A leg cuff is clamped to the outside of an upright strut and can be set higher or lower. This part takes the cuff's screws on the inside, next to the calf.

- Strut: 6 mm thick, 22 mm wide at its narrowest, with an upright slot 4.5 mm wide.
- Two M4 screws, 24 mm apart along the slot, come from outside. They are 16 mm long and first pass a 0.8 mm washer, 6 mm of webbing and the strut.
- The cuff pulls forward on each strut with up to 258 N.
- The height is changed from outside with one key, while nobody can hold anything on the inside.
- Nothing may press or scratch the calf.
- 48 a year.

Two loose nuts would turn with their screws and need a spanner beside the calf. With both threads in one plate, neither can turn, and the plate slides along the slot when the screws are slackened.

The screws use up 12.8 mm on washer, webbing and strut, so 3.2 mm remain for the thread. That is short, which is why the plate is 7075-T6 and not a softer alloy; each screw carries about 129 N across. At 5 mm thick, the plate ends 1.8 mm beyond the screw's tip, so the side toward the calf stays smooth.

It is 12 mm wide, which bears well on both sides of the 4.5 mm slot and stays inside the strut's edges. The ends are full rounds, 36 mm over all, so there is no corner to scratch.

The outline is laser cut from plate, then drilled and tapped at 24 mm pitch, tumbled and anodised.

The part in build123d (millimetres):

```python
"""Nut plate."""

from functools import cache
from build123d import *

CUFF_PITCH = 24
NUT_PLATE_W, NUT_PLATE_T = 12, 5
CUT = Mode.SUBTRACT


def holes(diameter, points, plane=Plane.XY):
    """A sketch of equal round holes."""
    with BuildSketch(plane) as sketch:
        with Locations(*points):
            Circle(diameter / 2)
    return sketch.sketch


@cache
def make_nut_plate():
    """Two threads in one plate: smooth toward the leg, and no spanner is needed."""
    with BuildPart() as plate:
        with BuildSketch():
            SlotCenterToCenter(CUFF_PITCH, NUT_PLATE_W, rotation=90)
        extrude(amount=NUT_PLATE_T)
        extrude(holes(4, [(0, side * CUFF_PITCH / 2) for side in (-1, 1)]), amount=NUT_PLATE_T, mode=CUT)
    return plate.part


result = make_nut_plate()
```
